- Holds four round cable sockets at the edge of a robot's roof deck. One a year.
- Datum: x = 0 on the first upright's slot, z = 0 on the deck's top.
- It lies flat against two uprights with slots for M4 nuts at x = 0 and x = 93. The uprights end at z = -45 and run down from there. Above them, a beam and the deck's edge are flush with their faces.
- Behind it, cable clamps stand at z = 20 and x = 6, 38, 70 and 102. Each socket must be in line with its clamp.
- A cover over the clamps has an opening toward the panel, from x = -6 to the cover's corner at x = 123 and up to z = 36. The panel must close it.
- The first socket has a 16 mm thread, the others 20 mm, each with two flats 1 mm closer than the diameter. Flanges, 19 and 24 mm wide, sit behind.
- Students screw plugs on and off; the sockets must not turn.
- Load: 50 N pull on a plug.

The sockets sit above the deck, but the slots end 45 mm below it, so the panel is a tall plate held at its foot: 133 x 145 mm, screwed at z = -52 and -98 in both slots. Its top, at z = 40, closes the cover's opening with 4 mm to spare. Laser cutting suits a single flat piece, and it makes shaped holes as easily as round ones.

That is how I stop the sockets from turning. Each hole has two flats like the socket's thread, with 0.2 mm of play, so no washer or pin is needed.

A push on a plug is backed by the deck's edge. A pull is not: 50 N acts 72 mm above the upper screws. In 3 mm aluminium that gives 3,600 N mm on about 124 mm of net width, or 19 MPa, and the sockets give by some 0.5 mm. That is stiff enough for plugging by hand.

CAD program (build123d, mm):

```python
"""Socket panel. The flats in its holes keep the sockets from turning with their plugs.

Drawn flat, with y up and its front at z = 0. The origin is its lower corner, at x = -10, z = -105 of the brief.
The x and z in the constants are the robot's: 70 and 1130 more than the brief's.
"""

from build123d import *

CLEAR = {3: 3.4, 4: 4.5, 5: 5.5, 6: 6.6}
SHEET = 3
CELL = 20
HANGER_X = (60, 173)
PANEL_FROM, PANEL_TO, PANEL_BOTTOM, PANEL_TOP = 60, 193, 1025, 1170
PANEL_SCREWS = [(x, z) for x in (HANGER_X[0] + CELL / 2, HANGER_X[1] - CELL / 2) for z in (1032, 1078)]
SOCKETS, SOCKET_Z, SOCKET_PLAY = [(76, 16), (108, 20), (140, 20), (172, 20)], 1150, 0.2  # x and size: GX16 for the stop loop, GX20 for the motors
GX_FLAT = 0.5  # off each side of a socket's thread; its hole has the same two flats


def two_flats(d):
    """The section of a GX socket's thread, or of its hole."""
    with BuildSketch() as section:
        Circle(d / 2)
        Rectangle(d - 2 * GX_FLAT, d, mode=Mode.INTERSECT)
    return section.sketch


with BuildPart() as panel:
    with BuildSketch():
        with Locations(((PANEL_TO - PANEL_FROM) / 2, (PANEL_TOP - PANEL_BOTTOM) / 2)):
            RectangleRounded(PANEL_TO - PANEL_FROM, PANEL_TOP - PANEL_BOTTOM, 2)
        with Locations(*[(x - PANEL_FROM, z - PANEL_BOTTOM) for x, z in PANEL_SCREWS]):
            Circle(CLEAR[4] / 2, mode=Mode.SUBTRACT)
        for x, size in SOCKETS:
            with Locations((x - PANEL_FROM, SOCKET_Z - PANEL_BOTTOM)):
                add(two_flats(size + SOCKET_PLAY), mode=Mode.SUBTRACT)
    extrude(amount=SHEET)

result = panel.part
```
